- End stop for a 3 t carriage on two rails, with one block at each end of each rail. 80 a year.
- Carries two bought buffers, 50 diameter × 50 long, each with an M8 × 15 stud. They lie along the travel, 50 to either side of the rail's middle, their axes 28 above the track.
- Stands on a steel track bar, 146 wide and 50.8 thick, which may be drilled and tapped. The bar ends 66 behind the buffers' backs.
- The carriage's underside passes over the block, 58 above the track.
- A crash puts 140 J into each buffer over 35 mm: 4 kN on average, perhaps 8 kN at the end.

The buffers span 150 across and reach 53 up, so the block is 152.4 wide and 56 high. It backs them fully and leaves 2 under the passing carriage. Nothing may stand proud on top, so the two M12 screws are sunk 24 deep. With that, a 50 long screw reaches 18 into the track.

The block is 50.8 long. I set its screws 6 behind the middle: on the middle line their holes would break into the drilled ends of the buffer threads, and now almost 5 of metal stays between them, or almost 2 at the screws' counterbores.

At the worst, 16 kN pushes 28 above the track. The block tips about its rear edge, 19.4 from the screws, so they share 16 × 28 / 19.4 = 23 kN, which two M12 can carry. Sawn S235 bar needs only milling and drilling from two sides.

CAD program (CadQuery, mm):

```python
"""Stop block."""

import cadquery as cq

M8_PITCH, M8_DRILL = 1.25, 6.8
M12_CLEAR, M12_SINK = 13.5, 20

BUFFER_HEIGHT = 28
BUFFER_STUD = 15
BUFFER_Y = 50
STOP_LENGTH, STOP_WIDTH, STOP_HEIGHT = 50.8, 152.4, 56
STOP_BOLT_X, STOP_BOLT_Y = 6, 50
STOP_SINK = 24
THREAD_DEPTH = BUFFER_STUD + 1


result = (
    cq.Workplane("XY")
    .box(STOP_LENGTH, STOP_WIDTH, STOP_HEIGHT, centered=(True, True, False))
    .faces(">Z")
    .workplane(origin=(0, 0, 0))
    .pushPoints([(STOP_BOLT_X, -STOP_BOLT_Y), (STOP_BOLT_X, STOP_BOLT_Y)])
    .cboreHole(M12_CLEAR, M12_SINK, STOP_SINK)
    .faces("<X")
    .workplane(origin=(0, 0, BUFFER_HEIGHT))
    .pushPoints([(-BUFFER_Y, 0), (BUFFER_Y, 0)])
    .hole(8, THREAD_DEPTH)
    .pushPoints([(-BUFFER_Y, 0), (BUFFER_Y, 0)])
    .hole(M8_DRILL, THREAD_DEPTH + 3 * M8_PITCH)
)
```
